- Stands at the end of a battery bay under an underwater vehicle, stops the sliding battery and houses its contacts.
- Datum: the battery's end face, on its middle line; distances run back from it, heights toward the hull.
- Battery: 57 x 48 mm with 20 mm corner radii.
- Contact plate: 53.8 x 44.8 x 3 mm, its front 6 mm back. A potted trough behind it ends 24 mm back, where a 7.5 mm cable leaves at height 6, rising 35° toward the hull.
- Two latch stems, 7 mm wide, leave sideways at height 7, between 3 and 6 mm back.
- Shell: flat seat at height 26.3, 20.1 mm wide and 19.6 mm long, with screw holes at ±6, 14 mm back.
- The bay ends 42 mm back.
- The vehicle has two bays, each rolled 24° about the battery's length, one clockwise and the other anticlockwise. The same cup serves both.
- Hand push on the battery: 50 N. Floods and must drain; sea water. 2,000 a year.

The rim has the battery's own outline, so the battery stops on it all round, except at the latches, and water flows past without a step. Behind the rim a 2.5 mm wall tapers to a rounded end at 38 mm, which leaves space for the cable to turn.

Inside, a ledge about 1 mm wide, 9 mm back, sets the contact plate's depth while it is bonded. Notches open to the rim let the latch stems drop in from the front. An 11 mm hole passes the cable. Two 5 mm holes drain the cup through its underside, 16 mm either side of the middle and 18 mm back: there one of them lies at the lowest point in either bay, and air comes in round the cable. In the cup's sides, 2 mm below the middle line, they would leave sea water standing about 10 mm deep.

A pad on top fills the shell's seat and takes two 2.9 mm thread-forming screws. They sit only 5 mm from the pad's rear edge, so a 50 N push pulls each with 50 × 26 / 5 / 2 = 130 N. That is the part's weak spot, to be tested.

Glass-filled nylon resists salt water and holds the threads. The taper is also the mould's draft; the holes for cable, screws and drainage are drilled in a jig.

CAD program (CadQuery, mm):

```python
"""Contact cup. Origin on the battery's end face, on its middle line; y toward the hull, z toward the battery, so distances back are negative."""

import math
import cadquery as cq

PILOT = {2.2: 1.8, 2.9: 2.4}  # thread-forming screws in plastics
PACK_W = 57
PACK_H = 48
PACK_R = 20
RAIL_T = 2
RAIL_PLAY = 0.3
SEAT_Y = PACK_H / 2 + RAIL_PLAY + RAIL_T  # the floor of the shell's seat, in which the cup's pad lies
POT_H = 15
PACK_CABLE = 7.5
PACK_LEAD_Y = 6
PACK_LEAD_RISE = 35
CUP_L, CUP_WALL, CUP_RECESS, CARRIER_T, CUP_SCREWS = 38, 2.5, 6, 3, [(6, -14), (-6, -14)]
LATCH_Y = 7
LATCH_STEM = 7


def rounded(w, h, r, at):
    return cq.Sketch().rect(w, h).vertices().fillet(r).moved(cq.Location(at))


def wedge(x, y, z0, z1, w, l, r, draft):
    """A rib, window or notch: w by l at z0, wider toward z1."""
    grow = abs(z1 - z0) * math.tan(math.radians(draft))
    return (
        cq.Workplane("XY")
        .placeSketch(rounded(w, l, r, (x, y, z0)), rounded(w + 2 * grow, l + 2 * grow, r, (x, y, z1)))
        .loft(ruled=True)
    )


def pack_outline(grow, z):
    return rounded(PACK_W + 2 * grow, PACK_H + 2 * grow, PACK_R + grow, (0, 0, z))


def cup_form(wall=0, top=0):
    return (
        cq.Workplane("XY")
        .placeSketch(pack_outline(0.02 * top - wall, top), pack_outline(0.02 * (wall - CUP_L) - wall, wall - CUP_L))
        .loft(ruled=True)
        .faces("<Z")
        .edges()
        .fillet(13 - wall)
    )


ledge = -CUP_RECESS - CARRIER_T
rise = math.radians(PACK_LEAD_RISE)

# where the cable leaves the potting, toward -z
pack_lead = cq.Plane(
    origin=(0, PACK_LEAD_Y, ledge - POT_H),
    xDir=(1, 0, 0),
    normal=(0, -math.sin(rise), math.cos(rise)),
)

carrier_seat = (
    cq.Workplane("XY")
    .placeSketch(pack_outline(0.95 - CUP_WALL, ledge), pack_outline(1.1 - CUP_WALL, 1))
    .loft(ruled=True)
)
latch_notch = wedge(0, LATCH_Y, -CUP_RECESS - 0.1, 1, PACK_W + 6, LATCH_STEM + 0.6, 1, 3)

screw_holes = (
    cq.Workplane("XZ", origin=(0, SEAT_Y + 2, 0))
    .pushPoints(CUP_SCREWS)
    .circle(PILOT[2.9] / 2)
    .extrude(7 + 2)
)
cable_hole = cq.Workplane(pack_lead).workplane(offset=-18 - 2).circle((PACK_CABLE + 3.5) / 2).extrude(12 + 2)
# these two drain it: one lies lowest in either bay
drain_holes = (
    cq.Workplane("XZ", origin=(0, -PACK_H / 2 + 8, 0))
    .pushPoints([(16, -18), (-16, -18)])
    .circle(5 / 2)
    .extrude(8 + 2)
)

result = (
    cup_form()
    .union(wedge(0, SEAT_Y - 2, -19, 0, 19, 3.7, 0.8, 0.55))  # the pad that bears on the shell
    .cut(cup_form(CUP_WALL, 1))
    .cut(carrier_seat)
    .cut(latch_notch)
    .cut(screw_holes)
    .cut(cable_hole)
    .cut(drain_holes)
)
```
